Two brackets hang a 1U enclosure in a 19-inch rack; 8,000 are needed a year. Take the front face of the rack post as y 0, the enclosure's side as x 0 and mid-height as z 0, in mm.

- Rack: M6 screws at x 17.55, z ±15.875. The panel may reach x 26.3; the posts leave 10 beside the enclosure.
- Enclosure: M3 threads in its side at y 24, 64 and 104, z ±10, with one more pair 40 further forward. The bracket must also fit one 40 step along these threads, to suit shallower rows.
- Height available: 44.4.
- Load: the enclosure weighs 72 N and has no other support. In the worse position the weight acts 133 behind the post face, shared by both brackets.
- Left and right sides are both needed.

Half of 72 N at 133 mm is 4.8 Nm, and it twists the flange between the rack screws and the bend. In 2 mm steel, 43.6 high, that gives 3 x 4,800/(43.6 x 2²) = 83 MPa, which mild steel bears. At 1.2 mm it would be 229.

The thickness also takes a 90° countersink of 6 diameter, 1.3 deep, with 0.7 left under it, so the M3 heads lie flush.

Everything is symmetrical about mid-height. The same piece turned over serves the other side, and 8,000 a year come from one die. It is pierced, countersunk and blanked in DC01, bent once, tumbled and powder coated.

The side leg reaches back past three pairs of holes at 40 pitch, so it can move one step along the threads. The rack holes are slots 12 x 6.8, which give the M6 screws sideways room.

The model, in OpenSCAD:

```openscad
// Ear. The right ear, about the middle of its corner; turned over it is the left one.
//
// y = 0 is the front of the flange, 2 mm in front of the rack post's face.
// EAR_Y and EAR_HOLE_Y count from the front edge of the enclosure's cover.

$fn = 96;
eps = 0.01;

HALF = 215;
HEIGHT = 43.6;
MID = HEIGHT / 2;
PANEL_W = 482.6;
RACK_HOLES = [465.1, 31.75];
RACK_SLOT = [12, 6.8];
EAR_T = 2;
EAR_Y = 119;
EAR_L = 123;
EAR_CORNER = 2;
EAR_HOLE_Y = 145;
EAR_PITCH = 40;  // the ears can be set one pitch forward
EAR_HOLE_Z = 10;
M3_CLEAR = 3.4;
M3_SINK = 6;
EAR_HOLES = [for (i = [0:2], s = [-1, 1]) [EAR_HOLE_Y + i * EAR_PITCH, MID + s * EAR_HOLE_Z]];
FLANGE = PANEL_W / 2 - HALF;

// points of an arc about the centre of the bend
function bend(r, from, to) = [
    for (i = [0:$fn / 4])
        let (a = from + (to - from) * i / ($fn / 4))
            [2 * EAR_T + r * cos(a), 2 * EAR_T + r * sin(a)]
];

module profile() {
    // the bend, inside and outside
    polygon(concat(
        bend(2 * EAR_T, 180, 270),
        [[FLANGE, 0], [FLANGE, EAR_T]],
        bend(EAR_T, 270, 180),
        [[EAR_T, EAR_L], [0, EAR_L]]
    ));
}

// what rounding takes off a corner, from the centre of its arc
module corner_cut() {
    linear_extrude(EAR_T + 2 * eps)
        difference() {
            square(EAR_CORNER + eps);
            circle(r = EAR_CORNER);
        }
}

module rack_slot() {
    linear_extrude(EAR_T + 2 * eps)
        hull()
            for (s = [-1, 1])
                translate([s * (RACK_SLOT[0] - RACK_SLOT[1]) / 2, 0])
                    circle(d = RACK_SLOT[1]);
}

// 90 degree countersink, its rim at z = 0
module csk_hole() {
    translate([0, 0, -EAR_T - eps])
        cylinder(d = M3_CLEAR, h = EAR_T + 2 * eps);
    translate([0, 0, -M3_SINK / 2])
        cylinder(r1 = 0, r2 = M3_SINK / 2 + eps, h = M3_SINK / 2 + eps);
}

difference() {
    linear_extrude(HEIGHT, center = true)
        profile();

    // the free corners of both legs
    for (m = [0, 1])
        mirror([0, 0, m]) {
            translate([-eps, EAR_L - EAR_CORNER, MID - EAR_CORNER])
                rotate([90, 0, 90])
                    corner_cut();
            translate([FLANGE - EAR_CORNER, EAR_T + eps, MID - EAR_CORNER])
                rotate([90, 0, 0])
                    corner_cut();
        }

    // rack slots
    for (s = [-1, 1])
        translate([RACK_HOLES[0] / 2 - HALF, EAR_T + eps, s * RACK_HOLES[1] / 2])
            rotate([90, 0, 0])
                rack_slot();

    // countersunk holes, sunk from the inside
    for (p = EAR_HOLES)
        translate([EAR_T, p[0] - EAR_Y, p[1] - MID])
            rotate([0, 90, 0])
                csk_hole();
}
```
